A servo reads its output angle from a magnet that turns above a sensor chip. This part joins that magnet to the end of the steel output shaft. Heights are from the magnet's lower face, which must lie 1 mm above the chip.

- Magnet: disc Ø6 × 2.5, magnetised across its diameter, glued in from below.
- Shaft: Ø4.5, end at 4.5 mm, with a flat 1.85 from the axis over at least 5 mm and a glue groove. The part is pushed on from below.
- Steel close to the magnet would draw its field away from the chip.
- Fixed legs stand about 4.5 mm from the axis on two sides.
- Load: only its own mass and the magnet's 0.5 g, at 52 rpm.
- Up to 60 °C; 50,000 a year.

With almost no load, what matters is distance and alignment. The part is a small cap in PA6, which is not magnetic and moulds complete.

Its rim is level with the magnet's lower face, and the gap to the chip follows from the shaft's height. Between magnet and shaft a 2 mm floor keeps the steel away from the field.

Both seats are 0.05 over their mates on the diameter: enough for a film of glue, and little enough to keep the magnet centred. The upper socket is 5 mm deep and has a flat that matches the shaft's, so the part cannot turn on it.

Outside it is Ø8 at the rim and narrows upward by 2° a side for the mould. That leaves about 1 mm of wall round the magnet and 0.5 mm to the legs.

CAD program (FreeCAD, mm):

```python
"""Magnet carrier. A cap that stands on the magnet's face; its socket, with a flat, is glued over the shaft's tail."""

import math
import FreeCAD as App
import Part
from FreeCAD import Vector

LEAD_IN = 0.3
TAIL_D = 4.5
TAIL_FLAT = 1.85
TAIL_GRIP = 5
BOARD_T = 1
BOARD_Z = 4.4
SENSOR_H = 1.75
SENSOR_GAP = 1
MAGNET_D, MAGNET_T, GLUE_GAP, CUP_D, CUP_FLOOR = 6, 2.5, 0.05, 8, 2  # the floor keeps the magnet off the steel shaft
MAGNET_Z = BOARD_Z + BOARD_T + SENSOR_H + SENSOR_GAP
TAIL_Z = MAGNET_Z + MAGNET_T + CUP_FLOOR


def lean(height, angle):
    return height * math.tan(math.radians(angle))


def peg(d, z0, z1, draft):
    """A drafted round that is d across at z0 and narrows toward z1."""
    return Part.makeCone(d / 2, d / 2 - lean(abs(z1 - z0), draft), abs(z1 - z0), Vector(0, 0, z0), Vector(0, 0, z1 - z0))


def seat(d, mouth, floor, lead=LEAD_IN):
    """A parallel bore with a lead-in at its mouth."""
    way = math.copysign(lead, floor - mouth)
    axis = Vector(0, 0, way)
    cone = Part.makeCone(d / 2 + lead / 2, d / 2, lead, Vector(0, 0, mouth), axis)
    bore = Part.makeCylinder(d / 2, abs(floor - mouth) - lead, Vector(0, 0, mouth + way), axis)
    return bore.fuse(cone)


floor = TAIL_Z - MAGNET_Z
top = floor + TAIL_GRIP
socket = seat(TAIL_D + GLUE_GAP, top, floor)
socket = socket.cut(Part.makeBox(CUP_D, CUP_D, 2 * top, Vector(TAIL_FLAT + GLUE_GAP, -CUP_D / 2, 0)))

carrier = peg(CUP_D, 0, top, 2)
carrier = carrier.cut(socket).cut(seat(MAGNET_D + GLUE_GAP, 0, MAGNET_T))

result = carrier.removeSplitter()
Part.show(result)
```
